A pair of angular contact bearings, 28 mm outside, fixes one end of a ball screw. Their outer rings stand 0.7 mm out of the seat in an aluminium block. I need the part that clamps those rings against the shoulder at the bottom of the seat, which has a 23 mm bore. The block has four M3 threads on a 35 mm circle, a quarter turn apart. A 16 mm spacer turns with the screw through the middle. Round the part lies a plate 10 mm thick with a window 43 mm high. The plate can shift 2 mm either way along the window's length, which is 47 mm. Screw heads must stay below the plate's outer face. Axial load peaks at 1,040 N in either direction. We build 300 a year.

The clamp force has to reach the outer rings and nothing else. A plain turned ring in C45 does that: 42 mm outside, 23 bore, 4 thick, blackened.

The bore equals the shoulder's, so both sides hold the same 2.5 mm wide band of the outer ring. It also leaves 3.5 mm all round the turning spacer. Because the rings stand proud, the retainer never touches the block, and the screws always pull on the bearings.

At 42 mm it keeps 0.5 mm from the window, also with the plate at either end of its shift. M3 heads are 5.5 across and reach a radius of 20.25, inside the rim. Their tops stand 0.7 + 4 + 3 = 7.7 mm from the block, 2.3 below the plate's face. Each screw takes 1,040 / 4 = 260 N at peak.

CAD program (build123d, mm):

```python
"""Bearing retainer."""

from build123d import *

CLEAR = {2.5: 2.9, 3: 3.4, 4: 4.5, 5: 5.5}
LEAD_IN = 0.5
SHOULDER_D = 23
RETAINER_D = 42
RETAINER_T = 4
RETAINER_PCD = 35
RETAINER_SCREWS = [(RETAINER_PCD / 2 * c, RETAINER_PCD / 2 * s) for c, s in ((1, 0), (0, 1), (-1, 0), (0, -1))]
HIGH = (Align.CENTER, Align.CENTER, Align.MAX)
Z = Vector(0, 0, 1)


def facing(point, way):
    """A place at point whose z axis points that way."""
    return Plane(origin=point, z_dir=way).location


def drill(points, way, d, depth):
    """Holes that go depth into a face which looks that way."""
    with Locations(*[facing(p, way) for p in points]):
        Cylinder(d / 2, depth, align=HIGH, mode=Mode.SUBTRACT)


with BuildPart() as retainer:
    with BuildSketch():
        Circle(RETAINER_D / 2)
        Circle(SHOULDER_D / 2, mode=Mode.SUBTRACT)
    extrude(amount=RETAINER_T)
    chamfer(retainer.edges().group_by(Axis.Z)[-1], LEAD_IN)
    drill([(x, y, RETAINER_T) for x, y in RETAINER_SCREWS], Z, CLEAR[3], RETAINER_T)

result = retainer.part
```
